Three blue LEDs on a flat board should look like one evenly glowing eye on the right of a robot's face, seen through a smoked visor. The eye shows in an upright, round-ended opening of 16.5 × 25 mm in a 1.2 mm black mask that curves with the head; the opening is 42 mm to the right of the head's middle and 13 mm up, and the mask's back is about 21.5 mm in front of the board. Stray light must be kept from a camera between the eyes, nothing may touch the board, and the part is fitted from behind the mask. There is no load; the yearly number is 200.

Distance and a translucent wall turn three points of light into an even glow. I use both: a cup about 21 mm long, open toward the board, with a front wall 1.3 mm thick. Nylon powder prints are milky by nature, so PA12 does the diffusing, and a transparent blue paint seals and tints it.

The cup is 16 × 24.5 mm outside, with 1.2 mm side walls that lead the light forward. Under the blue paint alone they wouldn't keep it from the camera: they are as milky as the front wall and slightly thinner, so they would glow too. So I have an opaque black coat sprayed over the blue on all of the outside that lies behind the mask: the side walls, and the flange's edge and back. The inside and the front stay free of it: the cup's mouth is plugged, and all from the flange's front face forward is covered, while it is sprayed. The black swallows the light that gets through the side walls, so the eye is a little dimmer for it.

The cup ends 2 mm in front of the board. A little light can still slip out there, so the camera's picture must be looked at in the dark with the eyes lit.

A flange 2 mm wide and 1.5 mm thick lies behind the mask. It sets the depth, gives the glue a face and covers the gap round the opening. In front, the middle is sunk 0.5 mm inside a 2 mm rim, which gives the eye a drawn edge.

The front follows the head's curve, so it sits evenly behind the visor.

The model, in FreeCAD:

```python
"""Right eye. Origin in the head's middle; the face looks toward -y, and the robot's own right is -x."""

import math
import FreeCAD as App
import Part
from FreeCAD import Vector

PCB = 1.6
GLUE = 0.1  # bond line
HEAD_HALF = 112
HEAD_R = 68.5
VISOR_T = 1.5
MASK_FRONT = VISOR_T + GLUE
MASK_T = 1.2
MASK_BACK = MASK_FRONT + MASK_T
EYE, EYE_X, EYE_UP = (16, 24.5), 42, 13
EAR_X = 98.5
BOARD_Y = -36


def head_skin(wall=0):
    """The head's egg, wall inside its skin, with the surface's seam away from the front half."""
    end = EAR_X + 3
    start = math.acos(end / (HEAD_HALF - wall))
    ellipse = Part.Ellipse(Vector(0, 0, 0), HEAD_HALF - wall, HEAD_R - wall)
    arc = Part.ArcOfEllipse(ellipse, start, math.pi - start)
    sides = Part.makePolygon([arc.EndPoint, Vector(-end, 0, 0), Vector(end, 0, 0), arc.StartPoint])
    profile = Part.Face(Part.Wire([arc.toShape()] + sides.Edges))
    return profile.revolve(Vector(0, 0, 0), Vector(1, 0, 0), 360)


def eye_prism(side, grow=0):
    x, y = side * EYE_X, BOARD_Y - PCB - 2
    r = EYE[0] / 2 + grow
    top = EYE_UP + (EYE[1] - EYE[0]) / 2
    bottom = EYE_UP - (EYE[1] - EYE[0]) / 2
    slot = Part.Wire([
        Part.LineSegment(Vector(x + r, y, bottom), Vector(x + r, y, top)).toShape(),
        Part.Arc(Vector(x + r, y, top), Vector(x, y, top + r), Vector(x - r, y, top)).toShape(),
        Part.LineSegment(Vector(x - r, y, top), Vector(x - r, y, bottom)).toShape(),
        Part.Arc(Vector(x - r, y, bottom), Vector(x, y, bottom - r), Vector(x + r, y, bottom)).toShape(),
    ])
    return Part.Face(slot).extrude(Vector(0, -40, 0))


def make_left_eye():
    """A diffuser cup over three LEDs, with a rim round its sunk face and a flange behind the mask."""
    part = eye_prism(1).common(head_skin(MASK_FRONT + GLUE))
    flange = eye_prism(1, 2).common(head_skin(MASK_BACK + GLUE)).cut(head_skin(MASK_BACK + 1.6))
    part = part.fuse(flange).removeSplitter()
    part = part.cut(eye_prism(1, -2).cut(head_skin(MASK_FRONT + 0.6)))
    part = part.cut(eye_prism(1, -1.2).common(head_skin(MASK_FRONT + 1.9)))
    return part.removeSplitter()


result = make_left_eye().mirror(Vector(0, 0, 0), Vector(1, 0, 0))  # finish: transparent blue, then opaque black on the outside behind the mask
Part.show(result)
```
